Six drone arms are closed from above by one deck, which holds their roots in line against the rotors' lift. Coordinates are from the deck's centre, in each arm's own axes; the arms stand every 60 degrees.

- Four M2.5 screws an arm, at (85.5, ±8) and (106, ±11.5).
- A stop 0.8 mm high stands on each arm from 112.4 mm outward.
- Lift presses each arm inward on the deck with 33 N.
- A motor controller, 25 x 10 mm in section, must pass up through the deck beside each arm with its leads on. The leads stay in the opening.
- Straps 20 mm wide hold small extras on top.
- Used outdoors in dry weather, and taken off for repairs.
- 5,000 a year.

The load lies in the plane of the deck, so a flat sheet does the job. I take 1.6 mm FR4, drilled and routed, which needs no tool of its own and doesn't conduct where leads rub on it.

Each arm gets a lobe that ends at 112 mm, 0.4 mm short of the arm's stop. The 2.9 mm holes keep about 2.3 mm of material to the lobe's sides.

Between the arms lie six windows, drawn 52 mm wide at the outer edge, 23 mm at the inner edge and 15.8 mm deep, measured to sharp corners. Rounding the corners leaves 45 mm at the widest. A 25 x 10 mm controller passes through the wider part. At least 17 mm of plate stays between neighbouring windows to carry the arms' push inward.

Eight slots, 7 mm wide and 23.5 or 25 mm long, take the 20 mm straps. Each lobe also has a round hole at 97 mm.

The model, in FreeCAD:

```python
"""Top plate."""

import math
import FreeCAD as App
import Part
from FreeCAD import Vector

ARMS = 6
SECTOR = 360 / ARMS
PLATE_T = 1.6
TOP_HOLES = ((85.5, 8), (85.5, -8), (106, 11.5), (106, -11.5))
FRAME_SCREW_CLEAR = 2.9
LOBE_X, LOBE_CORNER, HOLLOW_FILLET = 112, 1.5, 22
TOP_LOBE = dict(half=14.5, heel=19, hollow=76)
TOP_WINDOW = ((62.5, 26), (46.7, 11.5))                         # radius and half length of the long and the short side
STRAP_SLOTS, STRAP_SLOT_W = ((16.7, 34.7, 23.5), (20.2, 19.2, 25)), 7
LOBE_HOLE_X, LOBE_HOLE_D = 97, (4.5, 8.5, 8.5)


def polar(radius, angle):
    return radius * math.cos(math.radians(angle)), radius * math.sin(math.radians(angle))


def turned(point, angle):
    x, y = polar(1, angle)
    return point[0] * x - point[1] * y, point[0] * y + point[1] * x


def four(x, y):
    return [(x, y), (-x, y), (-x, -y), (x, -y)]


def rounded(corners, radii):
    """A polygon with a radius for all corners, or one for each."""
    radii = radii if isinstance(radii, (list, tuple)) else [radii] * len(corners)
    points = [Vector(x, y, 0) for x, y in corners]
    arcs = []
    for i, (corner, radius) in enumerate(zip(points, radii)):
        back = (points[i - 1] - corner).normalize()
        ahead = (points[(i + 1) % len(points)] - corner).normalize()
        half_angle = back.getAngle(ahead) / 2
        setback = radius / math.tan(half_angle)
        middle = (back + ahead).normalize() * (radius / math.sin(half_angle) - radius)
        arcs.append((corner + back * setback, corner + middle, corner + ahead * setback))
    edges = []
    for i, (start, middle, end) in enumerate(arcs):
        edges.append(Part.Arc(start, middle, end).toShape())
        edges.append(Part.LineSegment(end, arcs[(i + 1) % len(arcs)][0]).toShape())
    return Part.Face(Part.Wire(edges))


def plate_outline(half, heel, hollow):
    heel_x = (hollow - heel * math.sin(math.radians(SECTOR / 2))) / math.cos(math.radians(SECTOR / 2))
    lobe = [(heel_x, -heel), (LOBE_X, -half), (LOBE_X, half), (heel_x, heel)]
    return rounded([turned(p, k * SECTOR) for k in range(ARMS) for p in lobe], [HOLLOW_FILLET, LOBE_CORNER, LOBE_CORNER, HOLLOW_FILLET] * ARMS)


def round_frame(holes):
    return [turned(hole, k * SECTOR) for k in range(ARMS) for hole in holes]


up = Vector(0, 0, PLATE_T)
(far, long), (near, short) = TOP_WINDOW
plate = plate_outline(**TOP_LOBE).extrude(up)

cuts = []
window = [(far, -long), (far, long), (near, short), (near, -short)]
for k in range(ARMS):
    corners = [turned(p, (k + 0.5) * SECTOR) for p in window]
    cuts.append(rounded(corners, [2.8, 2.8, 12, 12]).extrude(up))
for x, y, length in STRAP_SLOTS:
    for cx, cy in four(x, y):
        corners = [(cx + dx, cy + dy) for dx, dy in four(length / 2, STRAP_SLOT_W / 2)]
        cuts.append(rounded(corners, 1.5).extrude(up))
for k in range(ARMS):
    x, y = polar(LOBE_HOLE_X, k * SECTOR)
    cuts.append(Part.makeCylinder(LOBE_HOLE_D[k % 3] / 2, PLATE_T, Vector(x, y, 0)))
for x, y in round_frame(TOP_HOLES):
    cuts.append(Part.makeCylinder(FRAME_SCREW_CLEAR / 2, PLATE_T, Vector(x, y, 0)))

result = plate.cut(cuts)
Part.show(result)
```
